The housing holds a robot leg's swing drive and joins leg to frame; 160 a year. Datum: the swing axis, z up from the underside. A slewing ring, 205 mm across, sits at z 82 on twelve M8 screws on a 190 mm circle. Below it turns a worm wheel, 212 by 34 mm, centred at z 46. The worm, 58 mm across, lies along x at y -125, z 46, in two 35×62×18 taper bearings, and runs in grease. A gearbox with an 80 mm pilot and four M6 screws on a 100 mm circle drives it from either end, by corner; a cap with the same pilot and screws shuts the other end. A 224 mm pilot disc shuts the underside, on five M6 screws on a 248 mm circle, 60° apart, with none under the worm. The frame's face is at y -179, with M12 holes at x ±22 and ±64, z 14 and 150, and 10 mm dowel holes at x ±72, z 120.

A 16 mm pin in the arm, 120 mm from the axis and down to z 94, needs a stop 2° past each end of its 90° swing. Loads: 5.9 kN at 450 mm from the axis, and 20 kN along the worm. Outdoors, -30 to 50 °C.

This is a closed, oddly shaped box, and 160 a year repay a pattern and one core, so it is sand cast in A356 and heat-treated. A drum with walls of 7 to 8 mm surrounds the wheel and runs into a block round the worm.

Both ends of the block have the same pilot and screw holes, and there is a stop lug on each side, so one casting serves all four corners. The worm's bore runs straight through at one diameter, so both bearing seats are honed in line.

With the arm straight out, the frame bolts see 5.9 × (0.45 + 0.179) = 3.7 kN m. Over the 136 mm between their rows that is 27 kN, or 6.8 kN on each lower M12, which the wheel's load pulls. These have 25 mm of thread in the worm's block. The upper row sits in a pad that rises above the drum, backed by two ribs. Two dowel holes let the drive hang while it is bolted.

The slewing ring's screws go in from below, through the open underside. The level plug has a boss on the drum.

CAD program (CadQuery, mm):

```python
"""Swing housing."""

import math
import cadquery as cq

HIP_Y = 387
MAIN_TUBE = (40, 40, 2)
MAIN_Y = 180
HARD_POINT_T = 8
HARD_POINT_Y = MAIN_Y + MAIN_TUBE[0] / 2
SLEW_D = 205
SLEW_OUTER_PCD = 190
SLEW_SCREWS = 12
GEARBOX_FLANGE = 90
GEARBOX_PILOT = 80
GEARBOX_PCD = 100
PILOT_H = 4
STOCK = 3
CAST_BREAK = 0.5
RING_FIT, BOND = 0.16, 0.03  # play of a slewing ring in its seat, and of a seat that takes retaining compound
O_GROOVES = {2: (2.7, 1.5), 1.5: (2.1, 1.1)}  # by cord: width and depth of the step round a pilot, for a quarter of squeeze
PAD_DOWEL = (10, 24)
PIN_GRIP = 0.02
PLUG_THREAD = 14
PLUG_COLLAR = (19, 3)
BASE_D = 270
BASE_PILOT = 224
BASE_PCD = 248
DRUM_D, DRUM_H, DRUM_FLANGE = 236, 92, (266, 14)
WORM_MODULE = 4
WORM_TEETH = 50
WORM_D = 50
WORM_WHEEL_D = WORM_TEETH * WORM_MODULE
WORM_Y, WORM_Z, WORM_BLOCK, WORM_BEARING = -(WORM_D + WORM_WHEEL_D) / 2, 46, 95, (35, 62, 18)
SLEW_SEAT_Z = 82
LEDGE_Z = 67
LEDGE_SEAT_Z = 73
SWING_LUG = [(77, -76.4), (106, -76.4), (117, -52), (95, -52)]
SWING_LUG_H = 106
PAD_Y, PAD_H, PAD_T = HARD_POINT_Y + HARD_POINT_T - HIP_Y, 168, 21  # the face that is bolted to the frame
PAD_BOLTS = [(x, z) for x in (-64, -22, 22, 64) for z in (14, 150)]
PAD_DOWELS = [(x, 120) for x in (-72, 72)]  # the drive hangs on them while its bolts go in
UP, DOWN, AHEAD, ASTERN, LEFT, RIGHT = (0, 0, 1), (0, 0, -1), (1, 0, 0), (-1, 0, 0), (0, 1, 0), (0, -1, 0)
PITCH = {6: 1, 12: 1.75}
TAP_DRILL = {6: 5, 12: 10.2}
CLEAR = {8: 9}


def circle(pcd, count, start=0):
    angles = [math.radians(start + 360 * k / count) for k in range(count)]
    return [(pcd / 2 * math.cos(a), pcd / 2 * math.sin(a)) for a in angles]


def both(value):
    return (-value, value)


def turned(profile):
    """A solid of revolution about z, from (diameter, z) corners."""
    return cq.Workplane("XZ").polyline([(d / 2, z) for d, z in profile]).close().revolve(360, (0, 0, 0), (0, 1, 0))


def bored(profile, spots, way):
    """The room of a hole at each spot, from (diameter, depth) corners."""
    tool = turned([(0, 0), *profile]).val()
    return cq.Workplane("XY").newObject([tool.moved(cq.Location(cq.Plane(p, normal=way))) for p in spots])


def seat(d, spots, way, depth, lead=0.5):
    """A milled round with a flat floor and a lead-in chamfer."""
    return bored([(d + 2 * lead, 0), (d, lead), (d, depth), (0, depth)], spots, way)


def sealed_seat(d, cord, at, way, depth):
    """The seat of a pilot, behind the step in which its O-ring lies."""
    width, deep = O_GROOVES[cord]
    step = d + 2 * width
    return bored([(step, 0), (step, deep), (d + 1, deep), (d, deep + 0.5), (d, depth), (0, depth)], [at], way)


def tapped_blind(d, spots, way, depth):
    core = TAP_DRILL[d]
    core_depth = depth + math.ceil(3 * PITCH[d])
    tip = core_depth + core / 2 / math.tan(math.radians(59))
    return bored([(d, 0), (d, depth), (core, depth), (core, core_depth), (0, tip)], spots, way)


def boss(d, z0, z1, draft, radius):
    return (
        cq.Workplane("XY", origin=(0, 0, z0))
        .circle(d / 2)
        .extrude(z1 - z0, taper=draft)
        .faces(">Z")
        .edges()
        .fillet(radius)
    )


def pad(xs, ys, z, corner, height, draft):
    """A rectangle with round corners, drawn up with draft."""
    sketch = cq.Sketch().rect(xs[1] - xs[0], ys[1] - ys[0]).vertices().fillet(corner)
    return cq.Workplane("XY", origin=(sum(xs) / 2, sum(ys) / 2, z)).placeSketch(sketch).extrude(height, taper=draft)


SLEW_OUTER = circle(SLEW_OUTER_PCD, SLEW_SCREWS, start=15)
BASE_SCREWS = circle(BASE_PCD, 6, start=-30)[:5]
GEARBOX_SCREWS = circle(GEARBOX_PCD, 4, start=45)
BLOCK_INNER = WORM_Y + GEARBOX_FLANGE / 2 + 3.5
BASE_RISE = 4
FILLER_AT = (0, -143, DRUM_H - 2)
LEVEL_AT, LEVEL_BOSS = (24, DRUM_D / 2 + 1, WORM_Z + 6), 28  # 1.5 litres of semi-fluid gear grease run out here: they stand at the mesh line, with half of worm and wheel under
WORM_SEAT = 25
BLOCK_EDGES = [((PAD_Y, BLOCK_INNER - 6), 0), ((PAD_Y + PAD_T + 6, BLOCK_INNER - 6), DRUM_H)]  # broken at each end of the worm's block: from and to, height


def swing_housing_pattern():
    """The outside as cast, with its machining stock."""
    end, back = WORM_BLOCK + STOCK + 3, PAD_Y - STOCK - 3
    lean = math.radians(22)
    slope = cq.Plane((0, PAD_Y + PAD_T, PAD_H - 10), (1, 0, 0), (0, math.cos(lean), math.sin(lean)))
    above = cq.Workplane(slope).rect(300, 300).extrude(100)
    x, y, z = LEVEL_AT
    part = (
        boss(DRUM_FLANGE[0], -STOCK, DRUM_FLANGE[1], 2, 3)
        .union(boss(DRUM_D, -STOCK, DRUM_H, 1.5, 3))
        .union(pad(both(end - 0.5), (back + 0.5, BLOCK_INNER + 7), -STOCK, 3, DRUM_H + STOCK, 1.2))
        .union(pad(both(end), (back, PAD_Y + PAD_T + 3), -STOCK, 5, PAD_H + STOCK, 1.1))
    )
    for rib_x in both(43):
        rib = pad((rib_x - 9, rib_x + 9), (PAD_Y + 5, WORM_Y + 12), DRUM_H - 10, 3, PAD_H - DRUM_H + 10, 1.5)
        part = part.union(rib.cut(above))
    part = part.union(
        pad((x - LEVEL_BOSS / 2, x + LEVEL_BOSS / 2), (y - 16, y + STOCK), -STOCK, 3, z + LEVEL_BOSS / 2 + STOCK, 1.2)
    )
    lug_sketch = cq.Sketch().polygon([*SWING_LUG, SWING_LUG[0]]).vertices().fillet(4)
    lug = cq.Workplane("XY", origin=(0, 0, -STOCK)).placeSketch(lug_sketch).extrude(SWING_LUG_H + STOCK, taper=1.5)
    return part.union(lug).union(lug.mirror("YZ"))


def swing_housing_core(past=0):
    """The room for wheel and worm; past: how far it stands out at each mouth."""
    wheel = turned([
        (0, -STOCK - past), (220, -STOCK - past), (220, -STOCK),
        (217.086, LEDGE_Z - 2), (213, LEDGE_Z),
        (168, LEDGE_Z), (167, DRUM_H), (167, DRUM_H + past + 0.01), (0, DRUM_H + past + 0.01),
    ])
    axis = cq.Workplane("YZ", origin=(0, WORM_Y, WORM_Z))
    return (
        wheel
        .union(axis.circle(WORM_BEARING[1] / 2 - STOCK).extrude(WORM_BLOCK + 2 * STOCK + past, both=True))
        .union(axis.circle(WORM_BEARING[1] / 2 + 1.5).extrude(WORM_BLOCK - WORM_SEAT, both=True))
    )


part = swing_housing_pattern().cut(swing_housing_core(1))

# machined faces: base, pad and the ends of the worm's block
part = part.intersect(
    cq.Workplane("XY", origin=(0, PAD_Y, 0)).box(2 * BASE_D, 2 * BASE_D, PAD_H + 1, centered=(True, False, False))
)
part = part.cut(
    cq.Workplane("XY", origin=(0, BLOCK_INNER - BASE_D / 2, -1))
    .pushPoints([(x, 0) for x in both(WORM_BLOCK + BASE_D / 2)])
    .rect(BASE_D, BASE_D)
    .extrude(PAD_H + 2)
)
for (start, end), z in BLOCK_EDGES:
    part = part.cut(
        cq.Workplane("XZ", origin=(0, end, z))
        .pushPoints([(x, 0) for x in both(WORM_BLOCK)])
        .polygon(4, 2 * CAST_BREAK)
        .extrude(end - start)
    )

# base
part = (
    part
    .cut(sealed_seat(BASE_PILOT, 2, (0, 0, 0), UP, BASE_RISE + 1))
    .cut(cq.Workplane("XY").pushPoints(BASE_SCREWS[1:4]).circle(6 / 2).extrude(DRUM_FLANGE[1]))
    .cut(tapped_blind(6, [(x, y, 0) for x, y in BASE_SCREWS[::4]], UP, 17))
)

# slewing ring
part = (
    part
    .cut(seat(SLEW_D + RING_FIT, [(0, 0, DRUM_H)], DOWN, DRUM_H - SLEW_SEAT_Z))
    .cut(
        cq.Workplane("XY", origin=(0, 0, LEDGE_Z - 2))
        .pushPoints(SLEW_OUTER)
        .circle(19 / 2)
        .extrude(LEDGE_SEAT_Z - LEDGE_Z + 2)
    )
    .cut(
        cq.Workplane("XY", origin=(0, 0, LEDGE_SEAT_Z))
        .pushPoints(SLEW_OUTER)
        .circle(CLEAR[8] / 2)
        .extrude(SLEW_SEAT_Z - LEDGE_SEAT_Z)
    )
)

# pad
part = (
    part
    .cut(tapped_blind(12, [(x, PAD_Y, z) for x, z in PAD_BOLTS if z < DRUM_H], LEFT, 25))
    .cut(
        cq.Workplane("XZ", origin=(0, PAD_Y, 0))
        .pushPoints([(x, z) for x, z in PAD_BOLTS if z > DRUM_H])
        .circle(12 / 2)
        .extrude(-(PAD_T + 1))
    )
    .cut(seat(PAD_DOWEL[0] - PIN_GRIP, [(x, PAD_Y, z) for x, z in PAD_DOWELS], LEFT, PAD_T + 1))
)

# filler and level plugs
part = (
    part
    .cut(cq.Workplane("XY", origin=FILLER_AT).circle(PLUG_COLLAR[0] / 2 + 1).extrude(DRUM_H - FILLER_AT[2]))
    .cut(cq.Workplane("XY", origin=FILLER_AT).circle(PLUG_THREAD / 2).extrude(-25))
    .cut(seat(PLUG_COLLAR[0] + 2, [(LEVEL_AT[0], LEVEL_AT[1] + STOCK, LEVEL_AT[2])], RIGHT, STOCK, lead=1.7))
    .cut(cq.Workplane("XZ", origin=LEVEL_AT).circle(PLUG_THREAD / 2).extrude(16))
)

# worm's block
for side, way in ((1, ASTERN), (-1, AHEAD)):
    screws = [(side * WORM_BLOCK, WORM_Y + y, WORM_Z + z) for y, z in GEARBOX_SCREWS]
    part = (
        part
        .cut(sealed_seat(GEARBOX_PILOT, 1.5, (side * WORM_BLOCK, WORM_Y, WORM_Z), way, PILOT_H + 0.5))
        .cut(tapped_blind(6, screws, way, 14))
    )

result = part.cut(
    cq.Workplane("YZ", origin=(0, WORM_Y, WORM_Z))
    .circle((WORM_BEARING[1] + BOND) / 2)
    .extrude(WORM_BLOCK, both=True)
)
```
